Datum for this note is the underside of a glass flange, on the glass axis. The flange is 57 mm across; below it the glass is 47 mm. Your part lifts against that underside and is one half of a sprung clamp that slides on sideways and opens with one hand.

The 6 mm hinge pin lies 43 mm behind the axis and 10.0 mm above the datum. The opposite half's side walls straddle yours, 47.8 mm apart inside. Between your walls, round the pin, goes a spring coil 19.4 mm outside on a sleeve 41 mm long. One leg bears down on your part behind the pin.

The opposite handle starts 65 mm behind the axis and slopes down at 43°. Squeezing must turn the halves by at least 10°, preferably 20°. The hand's force reaches 58 N, about 60 mm along your handle. The clamp is autoclaved, washed in ethanol and hung on a 5 mm peg. Quantity 4,000 yearly.

The part is a channel with a fork in front and a handle behind, all one thickness, so I press it from 2.5 mm aluminium 6061 sheet. It is formed in T4, because T6 tends to crack at these radii, then aged to T6 and anodised.

Width is settled from both sides. The walls measure 47.0 mm outside, 0.4 mm a side within the other half, and 42.0 mm inside, which leaves 0.5 mm at each end of the sleeve. They rise into ears round the 6.2 mm pin holes, and stay lower along the fork.

The fork opening is 50.5 mm, so it clears the 47 mm glass and still laps the flange by about 3 mm.

The handle bends away from the walls, down at 67°. That puts it about 24° from the other one, enough for the 20° of squeeze. It is 89 mm long and 27 mm wide. In the bend at its root, 58 × 64 / 28 = 133 MPa, under half of yield. Further out it is hollowed to fit the palm. A 6 mm hole hangs it.

The model, in CadQuery:

```python
"""Lower jaw, drawn upside down: z = 0 is its outer face, which in use lies 2.5 mm below the underside of the glass flange. The glass axis is at x = y = 0."""

import math
import cadquery as cq

FUNNEL_FLANGE = 8.5
BASE_FLANGE = 11.5
MEMBRANE_T = 0.15
SHEET, WALL_R = 2.5, 2.5
LOWER_HALF = 23.5
JAW_TIP, JAW_KINK, JAW_REAR, FLARE, KINK_R = 16, -34, -62, 17, 8
FORK_D, FORK_R = 50.5, 3
PIN_X = -43
PIN_DROP = 13.5
PIN_HOLE = 6.2
TOE, BITE_X = 1, 4.7  # the forks close in by a degree, so that they bear where they leave the flange, near its axis, on thick or thin glass
PIN_RISE = 2 * SHEET + BASE_FLANGE + MEMBRANE_T + FUNNEL_FLANGE - PIN_DROP + (BITE_X - PIN_X) * math.radians(TOE)
ROOT_L, ROOT_R = 3.5, 4
HANDLE_STRIP, HANDLE_R, HANG_D, HANG_AT = 40, 22, 6, 13
EAR_FROM, SKIRT_R = -32.5, 2
BEND, WIDTH, LENGTH, BLEND, END_R = 67, 27, 89, 60, 13
SKIRT, EAR = 10, [(-42, 21, 6), (JAW_REAR, 6.5, 1.5)]


def tan(degrees):
    return math.tan(math.radians(degrees))


def outline(workplane, points, height):
    """A plate from corners (x, y) or (x, y, radius)."""
    plate = workplane.polyline([p[:2] for p in points]).close().extrude(height)
    for x, y, radius in (p for p in points if len(p) == 3):
        corner = workplane.plane.toWorldCoords((x, y, height / 2)).toTuple()
        plate = plate.edges(cq.selectors.NearestToPointSelector(corner)).fillet(radius)
    return plate


def channel(half, inset, depth=PIN_DROP + PIN_RISE):
    """The fork's channel as a solid, drawn in by inset."""
    kink, side = JAW_KINK + inset * tan(FLARE / 2), half - inset
    edge = [(JAW_REAR, side), (kink, side, KINK_R + inset), (JAW_TIP, side + (JAW_TIP - kink) * tan(FLARE))]
    points = [(x, -y, *r) for x, y, *r in edge] + edge[::-1]
    solid = outline(cq.Workplane("XY", origin=(0, 0, -depth)), points, depth - inset)
    return solid.faces(">Z").edges("not |Y").fillet(WALL_R + SHEET - inset)


def hollow(workplane):
    """The curved cross-section of the handle."""
    spread = HANDLE_STRIP / HANDLE_R
    inner, outer = HANDLE_R - SHEET / 2, HANDLE_R + SHEET / 2

    def at(radius, angle):
        return radius * math.sin(angle), radius * math.cos(angle) - HANDLE_R

    return (
        workplane.moveTo(*at(inner, -spread / 2))
        .threePointArc(at(inner, 0), at(inner, spread / 2))
        .lineTo(*at(outer, spread / 2))
        .threePointArc(at(outer, 0), at(outer, -spread / 2))
        .close()
    )


# At the end of the root bend, in the middle of the sheet: z along the handle, y out of its outer face.
bend = math.radians(BEND)
bend_r = ROOT_R + SHEET / 2
start = cq.Plane(
    origin=(JAW_REAR - ROOT_L - bend_r * math.sin(bend), 0, ROOT_R - bend_r * math.cos(bend)),
    xDir=(0, -1, 0),
    normal=(-math.cos(bend), 0, math.sin(bend)),
)
tip = start.toWorldCoords((0, 0, LENGTH))

# The root bend, and the handle that grows from flat to hollow
grip = hollow(cq.Workplane(start).rect(HANDLE_STRIP, SHEET).workplane(offset=BLEND)).loft(ruled=True)
grip = grip.union(hollow(cq.Workplane(start).workplane(offset=BLEND)).extrude(LENGTH + END_R - BLEND))
grip = grip.union(cq.Workplane(start).rect(HANDLE_STRIP, SHEET).revolve(BEND, (0, bend_r), (1, bend_r)))

trimming = (
    cq.Workplane("XY", origin=(tip.x, 0, tip.z - LENGTH))
    .box(2 * LENGTH, WIDTH, 2 * LENGTH)
    .edges("|X")
    .fillet(END_R)
)
hang = cq.Plane(
    origin=start.toWorldCoords((0, -1.5 * SHEET, LENGTH - HANG_AT)),
    xDir=(0, -1, 0),
    normal=start.yDir,
)
grip = grip.intersect(trimming).cut(cq.Workplane(hang).circle(HANG_D / 2).extrude(3 * SHEET))

# The outer face lies on z = 0, the side walls point down.
fork = channel(LOWER_HALF, 0).cut(channel(LOWER_HALF, SHEET))

# side walls with their ears
# the free edge of a side wall from the fork's tip rearward, as (x, depth, radius)
wall_corners = [(JAW_TIP, SKIRT, SKIRT_R), (EAR_FROM, SKIRT, 2 * SKIRT_R), *EAR]
walls = outline(
    cq.Workplane("XZ", origin=(0, 2 * LOWER_HALF, 0)),
    [(JAW_TIP, 1), (JAW_REAR, 1), *[(x, -z, r) for x, z, r in reversed(wall_corners)]],
    4 * LOWER_HALF,
)
pin = cq.Workplane("XZ", origin=(PIN_X, 2 * LOWER_HALF, -PIN_RISE)).circle(PIN_HOLE / 2).extrude(4 * LOWER_HALF)
fork = fork.intersect(walls).cut(pin)

# opening of the fork
mouth = [
    (0, FORK_D / 2),
    (JAW_TIP, FORK_D / 2 + JAW_TIP * tan(FLARE), FORK_R),
    (JAW_TIP, 2 * LOWER_HALF),
    (JAW_TIP + SHEET, 2 * LOWER_HALF),
]
opening = outline(
    cq.Workplane("XY", origin=(0, 0, -SHEET)),
    [(x, -y, *r) for x, y, *r in mouth] + mouth[::-1],
    SHEET,
).union(cq.Workplane("XY").circle(FORK_D / 2).extrude(-SHEET))
fork = fork.cut(opening)

# root of the handle
root = (
    cq.Workplane("XY", origin=(JAW_REAR - ROOT_L / 2, 0, -SHEET / 2))
    .box(ROOT_L, WIDTH + 2 * ROOT_L, SHEET)
    .cut(
        cq.Workplane("XY", origin=(JAW_REAR - ROOT_L, 0, 0))
        .rarray(1, WIDTH + 2 * ROOT_L, 1, 2)
        .circle(ROOT_L)
        .extrude(-SHEET)
    )
)

result = fork.union(root).union(grip)
```
